The pilot of an open multicopter climbs in past a cranked pillar, and will grab it. This is the lower of its two lengths, on the right.

Positions in mm from the floor under the cross beam (x left, y aft, z up):

- Foot at (−300, −548, 458), on a sill 30 wide whose top face falls forward at 19.3°.
- Crank at (−300, −362, 862), where the upper length carries on to the roof at (−222, −340, 1095).
- The outer face must be flush with the sill's, at x −315.
- Load: 900 N sideways anywhere on the pillar, which is 0.69 m long in all.
- Both joints are hand-welded.
- Needed: 20 a year.

A pull at mid-length is the worst: 900 × 0.69/4 = 155 N m with both ends free to turn. In 30 × 30 × 2 tube (1.96 cm³) that is 79 MPa, below the roughly 115 MPa of welded 6061-T6. The 30 mm width also covers the sill exactly, so both sides are flush, and it is a comfortable size to grip.

The post leans aft 24.7° while the sill falls forward, which makes the foot cut 44° off square. At the crank the pillar turns by 26° in all, partly inward and partly in slope. I cut along the bisecting plane, 13° off square in a skewed direction, so the two square sections meet edge to edge and the weld has no steps. That cut is a compound mitre and makes the post handed.

CAD program (build123d, mm):

```python
"""Door post right. The origin is the middle of its foot; x runs up the post, y to the pilot's left, and z aft and down, square to the post."""

import math
from dataclasses import dataclass
from build123d import *

X = Vector(1, 0, 0)
UP = (Align.CENTER, Align.CENTER, Align.MIN)
ARM = 60
FRAME_WIDTH = 30
WALL = 2
TUBE_30 = (30, 30, WALL)
ARM_Z = 1125
ROOF_Z = ARM_Z - ARM / 2
FRAME_IN = 125
FRAME_OUT = FRAME_IN + FRAME_WIDTH
SIDE_OUT = 315
SIDE_X = SIDE_OUT - FRAME_WIDTH / 2
ZIGZAG, ZIGZAG_DEPTHS, BOARD_RAKE = [(421, 386), (-160, 386), (-336, 324), (-522, 426), (-756, 344)], (80, 55, 40, 40), 28
NOSE_BEAM_END = (FRAME_OUT, -902, 312)
CRANKED_PILLAR = ((SIDE_X, -548, 458), (SIDE_X, -362, 862), (222, -340, ROOF_Z))


def sin(angle):
    return math.sin(math.radians(angle))


def cos(angle):
    return math.cos(math.radians(angle))


def tan(angle):
    return math.tan(math.radians(angle))


def unit(vector):
    return Vector(vector).normalized()


def meet(a, b, plane):
    """Where the line through a and b passes through a plane."""
    return a + (b - a) * ((plane.origin - a).dot(plane.z_dir) / (b - a).dot(plane.z_dir))


def cut_at(point, normal):
    return Plane(origin=point, z_dir=normal)


def bisector(a, corner, b):
    return cut_at(corner, unit(corner - a) + unit(b - corner))


@dataclass(frozen=True)
class Tube:
    """A sawn length along the x axis of its plane; each end has a mitre and a bevel."""

    section: tuple
    plane: Plane
    length: float
    start: tuple
    end: tuple

    def at(self, x, y=0, z=0):
        return self.plane.from_local_coords((x, y, z))

    def face(self, y=0, z=0):
        """The plane of one of the four outer faces."""
        return cut_at(self.at(0, y * self.section[0] / 2, z * self.section[1] / 2), self.plane.y_dir * y + self.plane.z_dir * z)

    def station(self, y):
        """How far along the tube its axis reaches that y."""
        return (y - self.plane.origin.Y) / self.plane.x_dir.Y

    @property
    def ends(self):
        """The normals of the two cuts, pointing into the tube."""
        return [Vector(way, -way * tan(mitre), -way * tan(bevel)).normalized() for way, (mitre, bevel) in ((1, self.start), (-1, self.end))]


def tube(section, a, b, cut_a=None, cut_b=None, across=X):
    """The tube on the line a to b between two cutting planes (square, if left out), its width lying toward `across`."""
    a, b = Vector(a), Vector(b)
    axis = unit(b - a)
    cuts = [cut_a or cut_at(a, axis), cut_b or cut_at(b, axis)]
    start, end = (meet(a, b, cut) for cut in cuts)
    plane = Plane(origin=start, x_dir=axis, z_dir=axis.cross(across))
    angles = [tuple(math.degrees(math.atan(-cut.z_dir.dot(side) / cut.z_dir.dot(axis))) for side in (plane.y_dir, plane.z_dir)) for cut in cuts]
    return Tube(section, plane, (end - start).length, *angles)


def ring(x, corners, depths, first, last, inward=1):
    """Tubes mitred end to end in an upright plane. The corners (y, z) are those of one edge; each mitre runs from there to the other edge's corner."""
    points = [Vector(x, *corner) for corner in corners]
    normals = [unit(b - a).cross(X) * inward for a, b in zip(points, points[1:])]
    cuts = [first]
    for k in range(1, len(depths)):
        before = points[k] + normals[k - 1] * depths[k - 1]
        inner = meet(before, before + points[k] - points[k - 1], cut_at(points[k] + normals[k] * depths[k], normals[k]))
        cuts.append(cut_at(points[k], (inner - points[k]).cross(X)))
    cuts.append(last)
    return [tube((FRAME_WIDTH, depth, WALL), points[k] + normals[k] * (depth / 2), points[k + 1] + normals[k] * (depth / 2), cuts[k], cuts[k + 1]) for k, depth in enumerate(depths)]


SILL_WAY = unit(Vector(0, *ZIGZAG[4]) - Vector(0, *ZIGZAG[3]))
SILL_END = Vector(SIDE_X, *ZIGZAG[4]) + SILL_WAY.cross(X) * (ZIGZAG_DEPTHS[3] / 2)
SILL_MITRE = bisector(SILL_END - SILL_WAY, SILL_END, Vector(NOSE_BEAM_END))
SIDE_BOARD, FALLING_BEAM, RISING_BEAM, SILL = ring(SIDE_X, ZIGZAG, ZIGZAG_DEPTHS, cut_at((0, *ZIGZAG[0]), (0, cos(BOARD_RAKE), -sin(BOARD_RAKE))), SILL_MITRE)
CRANK_MITRE = bisector(*map(Vector, CRANKED_PILLAR))
DOOR_POST = tube(TUBE_30, *CRANKED_PILLAR[:2], SILL.face(z=1), CRANK_MITRE)


def drill(bores):
    """Cuts holes in the part that is being built."""
    for size in sorted({(bore.d, bore.depth) for bore in bores}):
        with Locations(*[Plane(origin=bore.at, z_dir=bore.along) for bore in bores if (bore.d, bore.depth) == size]):
            Cylinder(size[0] / 2, size[1], align=UP, mode=Mode.SUBTRACT)


def sawn(member, bores=(), *ports):
    """A length of tube with both ends cut, then drilled and slotted."""
    *outside, wall = member.section
    spare = 2 * sum(outside)
    with BuildPart() as part:
        with BuildSketch(Plane.YZ.offset(-spare)):
            if len(outside) == 1:
                Circle(outside[0] / 2)
                Circle(outside[0] / 2 - wall, mode=Mode.SUBTRACT)
            else:
                Rectangle(*outside)
                Rectangle(outside[0] - 2 * wall, outside[1] - 2 * wall, mode=Mode.SUBTRACT)
        extrude(amount=member.length + 2 * spare)
        for x, normal in zip((0, member.length), member.ends):
            split(bisect_by=cut_at((x, 0, 0), normal), keep=Keep.TOP)
        drill(bores)
        for port in ports:
            with BuildSketch(Plane(origin=port.at, x_dir=X, z_dir=port.normal)):
                RectangleRounded(port.length, port.width, port.radius, rotation=port.turn)
            extrude(amount=-wall, mode=Mode.SUBTRACT)
    return part.part


def make_door_post_left():
    return sawn(DOOR_POST)


shape = make_door_post_left()

with BuildPart() as part:
    add(shape)
    mirror(about=Plane.XZ, mode=Mode.REPLACE)

result = part.part
```
